Datum: the floor under the middle of the drive axle; x to the left, y to the rear, z up.

- Backs the rubber safety edge at the front of a delivery robot, so that the edge switches wherever it is touched.
- Safety edge: 15 mm tall, z 18 to 33. Its back follows an arc of radius 680 about (0, 436), then 60 mm corners, then x = ±210 back to y = −136.
- Six posts with 20 mm faces and M6 threads stand on it at z = 33: (0, −165), (0, −216), (±172, −149), (±172, −188).
- Two castors swivel at (±95, −168), each sweeping a radius of 58 mm at this height.
- Nothing may hang below z = 18.
- Load: 380 N horizontally, anywhere along the edge.
- 150 a year, indoors on mopped floors.

The castors decide this shape. From a swivel axis to the safety edge's back is 68.6 mm, and the wheel sweeps 58 of it. An 8 mm rim leaves about 2.6 mm clear.

That rim bridges 146 mm between the centre tongue and each side block. With 380 N at mid-span and fixed ends, the moment is 380 × 146 / 8 = 6,900 N mm. A section 8 mm deep and 15 mm tall sees 43 MPa and bends less than 0.1 mm, so mild steel does it.

The 15 mm thickness backs the rubber over its full height. The outline is flat, so I laser cut it from plate in one piece, with 8 mm radii in the bays. Metal reaches 13 mm round the post centres where the bays end, 3 mm past each post's face. The M6 holes are countersunk underneath, which keeps the screw heads above z = 18. Powder coating guards it against mop water.

The part in CadQuery (millimetres):

```python
"""Bumper bow. Backs the safety edge over its whole length. The front castors swivel in its two bays.

Drawn upside down: z = 0 is the face that meets the posts, 33 above the floor, and the countersunk underside is z = 15.
The origin is straight above the middle of the drive axle's place on the floor, with y to the rear; the bow is turned over about y to fit it.
"""

import math

import cadquery as cq

SIDES = (1, -1)  # left, right
CLEARANCE = {2: 2.4, 3: 3.4, 4: 4.5, 5: 5.5, 6: 6.6}  # ISO 273 medium
SUNK_D = {3: 6.7, 5: 11.2, 6: 13.4}  # countersinks for ISO 10642
BASE_W, BASE_L = 460, 480
NOSE_R, FRONT_R = 700, 80
NOSE_Y = NOSE_R - BASE_L / 2  # centre of the front's curve
BUMPER_T, BUMPER_H, BUMPER_AHEAD, BUMPER_END = 20, 15, 24, -136  # the safety edge leads the covers over their whole width, and gives 10 after it has switched
BOW_W = 8
BOW_LUG = 13
BUMPER_POST_X = 172
BUMPER_POSTS = [(0, -165), (0, -216), *[(s * BUMPER_POST_X, y) for s in SIDES for y in (BUMPER_END - BOW_LUG, -188)]]


def bumper(inset):
    """The front of the base, moved ahead: a bowed front and straight sides, up to the bumper's end."""
    x = BASE_W / 2 - inset
    r = NOSE_R - inset - 0.001
    nose_y = NOSE_Y - BUMPER_AHEAD
    corner_y = nose_y - math.sqrt(r**2 - x**2)
    return (
        cq.Workplane("XY")
        .moveTo(-x, BUMPER_END)
        .lineTo(-x, corner_y)
        .threePointArc((0, nose_y - r), (x, corner_y))
        .lineTo(x, BUMPER_END)
        .close()
        .extrude(BUMPER_H)
        .edges("|Z")
        .edges("<Y")
        .fillet(FRONT_R - inset)
    )


bay = (BOW_LUG, BUMPER_POST_X - BOW_LUG)
bays = (
    cq.Workplane("XY")
    .pushPoints([(s * sum(bay) / 2, 0) for s in SIDES])
    .rect(bay[1] - bay[0], 2 * BASE_L)
    .extrude(BUMPER_H)
    .union(
        cq.Workplane("XY")
        .moveTo(0, BUMPER_POSTS[0][1] + BOW_LUG + BASE_L / 2)
        .rect(2 * bay[1], BASE_L)
        .extrude(BUMPER_H)
    )
    .intersect(bumper(BUMPER_T + BOW_W))
)

result = (
    bumper(BUMPER_T)
    .cut(bays)
    .edges("|Z")
    .filter(lambda e: round(abs(e.Center().x), 2) in bay)
    .fillet(8)
    .faces(">Z")
    .workplane(origin=(0, 0, BUMPER_H))
    .pushPoints(BUMPER_POSTS)
    .cskHole(CLEARANCE[6], SUNK_D[6], 90)
)
```
